Between the turning adjuster of a steam relief valve and its spring there has to be a piece that passes on the 4.4 N load and also stops the valve from lifting more than 4 mm. From the adjuster's flat lower face downwards, the spring (11.2 mm outside, 9.4 mm inside) fills 26 mm and ends at 28 mm, and the top of the valve disc, 8.5 mm across, lies at 14 mm when shut. A 5.5 mm rod slides through the middle, the barrel around it has a 17 mm bore, steam reaches 131 °C, and the yearly need is 1,500.

A separate plate lets the adjuster turn without winding up the spring. It is turned from C360 brass in one chucking and needs no plating inside the barrel.

The flange is 13 mm across, which covers the spring and clears the barrel by 2 mm a side. It is 2 mm thick, as the spring's length requires.

An 8.5 mm sleeve hangs from it inside the spring. It centres the coils and ends 10 mm below the adjuster, so the disc meets it after 4 mm of lift. The spring is then still 22 mm long, and the stop takes the blow instead of the coils. The bore is 5.7 mm, which leaves the rod 0.2 mm of play, and the sleeve's lower edge is chamfered.

CAD program (FreeCAD, mm):

```python
"""Spring plate. Z points up, and the adjuster's lower face lies at Z = 48."""

import FreeCAD as App
import Part
from FreeCAD import Vector

PLATE_D = 13
PLATE_T = 2
SLEEVE_D = 8.5
DISC_TOP = 34
GUIDE_D = 5.7
SAFETY_LIFT = 4
SPRING_Z = 20
SPRING_L = 26

PLATE_Z = SPRING_Z + SPRING_L
SLEEVE_Z = DISC_TOP + SAFETY_LIFT

sleeve = Part.makeCylinder(SLEEVE_D / 2, PLATE_Z - SLEEVE_Z, Vector(0, 0, SLEEVE_Z))
bottom_edges = [e for e in sleeve.Edges if e.CenterOfMass.z < SLEEVE_Z + 0.01]
sleeve = sleeve.makeChamfer(0.4, bottom_edges)

plate = Part.makeCylinder(PLATE_D / 2, PLATE_T, Vector(0, 0, PLATE_Z))
guide_hole = Part.makeCylinder(
    GUIDE_D / 2, PLATE_Z + PLATE_T - SLEEVE_Z + 2, Vector(0, 0, SLEEVE_Z - 1)
)
plate = plate.fuse(sleeve).cut(guide_hole).removeSplitter()

result = plate
Part.show(result)
```
